On the back of each head of a chemistry vacuum pump, a block leads solvent and HCl vapour from the inlet pipe to one flap valve and from the other valve to the outlet pipe. Its flat underside is the datum and closes on two valves, 22 × 1 mm with 10 mm flaps in 16 mm slits, set 18 mm either side of the head's axis: the inlet flap shuts against the block, the outlet flap must lift 2 mm into it. Round each valve a 2 mm O-ring, in a groove of the head 27.2 mm across, seals on the underside. Two R1/4 taper fittings screw in from the front, in line with the valves, 7 mm above the underside and 43.4 mm ahead of the axis; there the head's back lies 2.8 mm below the underside, and the housing's roof, 16.5 mm above it, meets the front wall, 43.7 mm ahead of the axis, in a 1 mm radius; the head offers locating holes, 4.3 mm wide and 1.6 mm deep, 12 mm behind the axis and 9 mm ahead, and a rubber cushion, 68 × 32 mm, presses from 14.2 mm above at up to 60 °C; 3,000 blocks are needed a year.

Every gas-side surface must resist acid and solvent, and the underside must stay flat on the valves. ETFE does the first and can be injection moulded with its galleries formed by straight slides. The Rp1/4 threads are tapped afterwards.

Each gallery starts about 11 mm wide behind its thread and narrows to about 6 mm over its valve. The inlet ends in a 6 mm hole, which the 10 mm flap overlaps by 2 mm. The outlet has a 16 mm recess, 2 mm deep, that stops the flap, and two 4 mm passages.

A solid block would sink as it cools, so it is cored from above to a 3.3 mm floor. The 2.7 mm rim and two 2.4 mm ribs carry the cushion's force down to the valves. Bosses 18.8 mm across leave (18.8 − 13.16) / 2 = 2.8 mm around the taper threads, which wedge outward. They hang 18.8 / 2 − 7 = 2.4 mm below the underside and clear the head by 0.4 mm. Above, full rounds would reach 7 + 18.8 / 2 = 16.4 mm, only 0.1 mm short of the housing's roof, which moulding scatter can use up, and their front edges would cut about 0.1 mm into its corner radius. So each boss has a flat along its top, 0.5 mm deep, which clears the roof by 0.6 mm and the radius by 0.2 mm, and leaves 2.3 mm over the thread.

Two 4 mm pegs at unequal distances stop it going on back to front, which would put each valve over the wrong port.

The model, in CadQuery:

```python
"""Port insert. Its underside lies at z = 15, the head's axis is Z, and its front faces -Y."""

from math import radians, tan
import cadquery as cq

DRAFT = 1
PILOT_H = 3
VALVE_Z = 18
SLIT_D = 16
LIFT = 2
SEAT_HOLE = 6
PASS_HOLE = 4
PASS_PITCH = 11
COVER_FLOOR = 31.5
PORT_X = 18
PORT_Z = 22
CUSHION_GAP = 2.3
INSERT_Z = VALVE_Z - PILOT_H
INSERT_TOP = COVER_FLOOR - CUSHION_GAP
INSERT_W, INSERT_FRONT, BOSS_D, DUCT_D = 32, 43.4, 18.8, 11.6
BOSS_FLAT = 0.5  # clears the housing's roof and its corner radius
PEGS = [(0, 12), (0, -9)]  # the insert fits its head cover one way round only
PIPE_D = 13.16
PIPE_CORE = 11.5
PORT_L = 10


def turned(*outline):
    """A solid of revolution about z from (radius, height) corners."""
    return cq.Workplane("XZ").polyline(outline).close().revolve(360, (0, 0, 0), (0, 1, 0))


def tapered(d, start, end, draft=DRAFT):
    """A drafted round of diameter d at height start, narrowing toward end."""
    return turned((0, start), (d / 2, start), (d / 2 - abs(end - start) * tan(radians(draft)), end), (0, end))


def valve_holes(x, face, end):
    """The seat hole of the valve at -x, and the lift recess and two passages of the one at x."""
    holes = tapered(SEAT_HOLE, face, end).translate((-x, 0, 0))
    holes = holes.union(tapered(SLIT_D, face, face + LIFT, 3).translate((x, 0, 0)))
    for y in (-PASS_PITCH / 2, PASS_PITCH / 2):
        holes = holes.union(tapered(PASS_HOLE, face, end).translate((x, y, 0)))
    return holes


def insert_gallery():
    mouth, end = PIPE_CORE / 2 - 0.1, -INSERT_FRONT - 13
    return turned((0, 0), (mouth, 0), (mouth - 0.15, -13), (3.35, -16), (3, end), (0, end))


def insert_moulding():
    middle = cq.Workplane("XY", origin=(0, 0, PORT_Z))
    lower, upper = (
        middle.slot2D(2 * PORT_X + INSERT_W, INSERT_W).extrude(height - PORT_Z, taper=DRAFT)
        for height in (INSERT_Z, INSERT_TOP)
    )
    body = lower.union(upper)

    # rim and ribs carry the cushion's force to the valve seals
    pockets = (
        cq.Sketch()
        .slot(2 * PORT_X, INSERT_W - 5.4)
        .rarray(12, 1, 2, 1)
        .rect(2.4, INSERT_W, mode="s")
        .reset()
    )
    body = body.cut(
        cq.Workplane("XY", origin=(0, 0, INSERT_TOP))
        .placeSketch(pockets)
        .extrude(INSERT_Z + 3.3 - INSERT_TOP, taper=DRAFT)
    )

    # a tunnel over each valve
    foot = DUCT_D / 2
    neck = foot - 4.5 * tan(radians(2))
    length = INSERT_W / 2 - 2.4
    walls = (
        cq.Workplane("XZ")
        .polyline([(-foot, -4.5), (foot, -4.5), (neck, 0), (-neck, 0)])
        .close()
        .extrude(length, both=True)
    )
    tunnel = cq.Workplane("XZ").circle(DUCT_D / 2).extrude(length, both=True).union(walls)
    boss = turned(
        (0, 0), (BOSS_D / 2, 0), (BOSS_D / 2, -12), (DUCT_D / 2, -19), (DUCT_D / 2, -30), (0, -30)
    ).rotate((0, 0, 0), (1, 0, 0), 90)
    over = cq.Workplane("XY", origin=(0, 0, BOSS_D / 2 - BOSS_FLAT))
    boss = boss.cut(over.rect(BOSS_D, 2 * BOSS_D).extrude(BOSS_FLAT + 1))
    gallery = insert_gallery().rotate((0, 0, 0), (1, 0, 0), 90)
    for x in (-PORT_X, PORT_X):
        body = (
            body.union(tunnel.translate((x, 0, PORT_Z)))
            .union(boss.translate((x, -INSERT_FRONT, PORT_Z)))
            .cut(gallery.translate((x, -INSERT_FRONT, PORT_Z)))
        )

    body = body.cut(valve_holes(PORT_X, INSERT_Z, PORT_Z))
    for x, y in PEGS:
        body = body.union(tapered(4, INSERT_Z, INSERT_Z - 1.4).translate((x, y, 0)))
    return body


result = (
    insert_moulding()
    .copyWorkplane(cq.Workplane("XZ", origin=(0, -INSERT_FRONT, PORT_Z)))
    .pushPoints([(-PORT_X, 0), (PORT_X, 0)])
    .hole(PIPE_D, PORT_L)
)
```
